- Carries two wheels, one on each side of a frame bracket, on a motorcycle stand.
- In order along it: washer 1.6 mm, hub 28 mm, bracket 38 mm over its two 3 mm cheeks, hub 28 mm, washer 1.6 mm. Allow at least 1.2 mm of end play in all.
- Bores: hubs 10.3 mm, cheeks and washers 10.5 mm. Washers are 18 mm outside.
- It goes in from the outboard side. A standard R-clip of 1.6 mm wire, for 8 to 10 mm pins, secures the inboard end.
- Load: 1,970 N in a proof lift, at worst all on one wheel, whose middle is 15.8 mm from the middle of the nearest cheek.
- Room: at most 60 mm inboard of the bracket's middle, because of the tyre.
- Greased; wet floors. 40,000 a year.

Worst bending is 1,970 N x 15.8 mm = 31.1 Nm. On a 10 mm pin, with 98 mm³ of modulus, that is 317 MPa. Plain mild steel would yield, so I use 23MnB4 bolt steel, hardened and tempered to class 8.8, which yields at about 640 MPa.

One end needs a stop that cannot come off. A head of 13 x 3 mm, cold formed in one blow, rests on the washer, which spreads it over the hub. A 0.2 mm radius under the head eases the corner.

The stack is 97.2 mm long. The clip's hole, 2.5 mm across, has its centre 99.65 mm below the head, so its near edge leaves 1.2 mm of play; the wire's freedom in the hole adds up to 0.9 mm. The shank is 105 mm long, which keeps about 4 mm of steel beyond the hole and ends 56 mm inboard of the bracket's middle. A 1 mm chamfer leads it through hubs, cheeks and washers. The pin is blackened and oiled, and the grease does the rest.

CAD program (OpenSCAD, mm):

```openscad
// Axle.

$fn = 96;

TUBE_D = 32;
HUB_W = 28;
AXLE_D = 10;
AXLE_L = 105;
AXLE_HEAD_D = 13;
AXLE_HEAD_H = 3;
AXLE_EDGE = 0.5;
AXLE_LEAD_IN = 1;
AXLE_ROOT_R = 0.2;
BRACKET_T = 3;
BRACKET_GAP = TUBE_D;
END_PLAY = 0.3;  // at each face of a hub
WASHER_T = 1.6;
CLIP_HOLE = 2.5;
WHEEL_X = (BRACKET_GAP + HUB_W) / 2 + BRACKET_T + END_PLAY;  // from the bracket's middle
WASHER_X = WHEEL_X + HUB_W / 2 + END_PLAY;
HEAD_X = WASHER_X + WASHER_T;
CLIP_AT = 2 * HEAD_X + CLIP_HOLE / 2;  // under the axle's head

module axle() {
    rotate_extrude()
        polygon(concat(
            [
                [0, -AXLE_L],
                [AXLE_D / 2 - AXLE_LEAD_IN, -AXLE_L],
                [AXLE_D / 2, -AXLE_L + AXLE_LEAD_IN]
            ],
            [
                for (a = [180 : -7.5 : 90])
                    [AXLE_D / 2 + AXLE_ROOT_R, -AXLE_ROOT_R]
                        + AXLE_ROOT_R * [cos(a), sin(a)]
            ],
            [
                [AXLE_HEAD_D / 2, 0],
                [AXLE_HEAD_D / 2, AXLE_HEAD_H - AXLE_EDGE],
                [AXLE_HEAD_D / 2 - AXLE_EDGE, AXLE_HEAD_H],
                [0, AXLE_HEAD_H]
            ]
        ));
}

module clip_hole() {
    translate([0, 0, -CLIP_AT])
        rotate([0, 90, 0])
            cylinder(d = CLIP_HOLE, h = 2 * AXLE_D, center = true);
}

difference() {
    axle();
    clip_hole();
}
```
